Through the lid of a suction gripper, this piece joins the gripper's inner frame to the robot arm. Heights z are measured from the arm's tool face.

- Arm side: a socket of 38 mm bore, with its floor at z 1.2 mm and its mouth at z 7 mm.
- Three M4 cone-point screws come in through the socket's wall at z 3.8 mm, at 100°, 220° and 345°. They must pull the piece on to the floor.
- Frame side: a flat plate with its face at z 37.4 mm and six 3.4 mm holes on a 26 mm circle, the first at 0°. M3 screws come through it and reach 5 mm further.
- The lid's eye is 39 mm across and must not be touched.
- It carries 30 N of weight, 4.3 N m of bending, and up to 20 N m of twist if the tool jams.
- Repeated tool changes. 1,500 pieces are made a year.

The piece spans 36.2 mm between socket floor and frame, and the lock screws bear on it at every tool change. A jam at 20 N m puts about 350 N on each cone point, so I take 7075-T6, which dents less than softer aluminium.

It is a turned cup, 37.97 mm outside with a 3 mm wall. Bending is no concern: 4.3 N m over a section modulus of 2,660 mm³ is 1.6 MPa. The wall is there for the seats. These are 2 mm holes countersunk to 4 mm, placed at z 4.0 mm. The screws stand 0.2 mm nearer the arm, so their cones push on one flank and draw the cup home. The cup slides in at any turn, but the uneven angles let all three screws go home in one only. A third of a turn out, two of them stop about 1.5 mm short, at the edge of their countersinks; at most other turns all three stop on the plain wall and hold by friction alone. So check at each tool change that all three are home: an M4x10 screw then lies 1.6 mm below the outside of the 58 mm socket, and one that has missed its seat is all but flush.

The floor is 5 mm thick, so the M3 screws use their full reach, ten turns of thread. A 20 mm hole lightens it. The outside leaves 0.5 mm all round in the lid's eye.

CAD program (CadQuery, mm):

```python
"""Coupling."""

import math
import cadquery as cq


def polar(r, angle, *z):
    return (r * math.cos(math.radians(angle)), r * math.sin(math.radians(angle)), *z)


PILOT_PLAY = 0.03
LEAD_IN = 0.3
BOARD_T = 1.6
ADAPTER_BORE = 20
COUPLING_D, COUPLING_Z, COUPLING_PCD, COUPLING_WALL, COUPLING_FLOOR = 38, 1.2, 26, 3, 5
CARRIER_T = 5
LOCK_SCREW = (4, 10)
LOCK_AT = (100, 220, 345)
LOCK_Z = 3.8
LOCK_PULL = 0.2
PILLAR_LOW = 45
PILLAR_HIGH = 20
DECK_TOP = 109
LID_BOSS_END = DECK_TOP - PILLAR_LOW - BOARD_T - PILLAR_HIGH - CARRIER_T


def coupling_profile():
    rim, bore, floor = (COUPLING_D - PILOT_PLAY) / 2, COUPLING_D / 2 - COUPLING_WALL, LID_BOSS_END - COUPLING_FLOOR
    return [
        (ADAPTER_BORE / 2, LID_BOSS_END - 0.5),
        (ADAPTER_BORE / 2 + 0.5, LID_BOSS_END),
        (rim - LEAD_IN, LID_BOSS_END),
        (rim, LID_BOSS_END - LEAD_IN),
        (rim, COUPLING_Z + 0.5),
        (rim - 0.5, COUPLING_Z),
        (bore, COUPLING_Z),
        (bore, floor),
        (ADAPTER_BORE / 2, floor),
    ]


def make_coupling():
    """A cup that reaches through the gripper's lid. Three cone points, set off from their seats, draw it down into the adapter."""
    piece = (
        cq.Workplane("XZ")
        .polyline(coupling_profile())
        .close()
        .revolve(360, (0, 0), (0, 1))
        .faces(">Z")
        .workplane(origin=(0, 0, LID_BOSS_END))
        .polarArray(COUPLING_PCD / 2, 0, 360, 6)
        .hole(3)
    )
    for a in LOCK_AT:
        seat = cq.Plane(origin=polar(COUPLING_D / 2, a, LOCK_Z + LOCK_PULL), xDir=(0, 0, 1), normal=polar(1, a, 0))
        piece = piece.copyWorkplane(cq.Workplane(seat)).pushPoints([(0, 0)]).cskHole(2, LOCK_SCREW[0], 90, depth=COUPLING_WALL + 0.3)
    return piece


result = make_coupling()
```
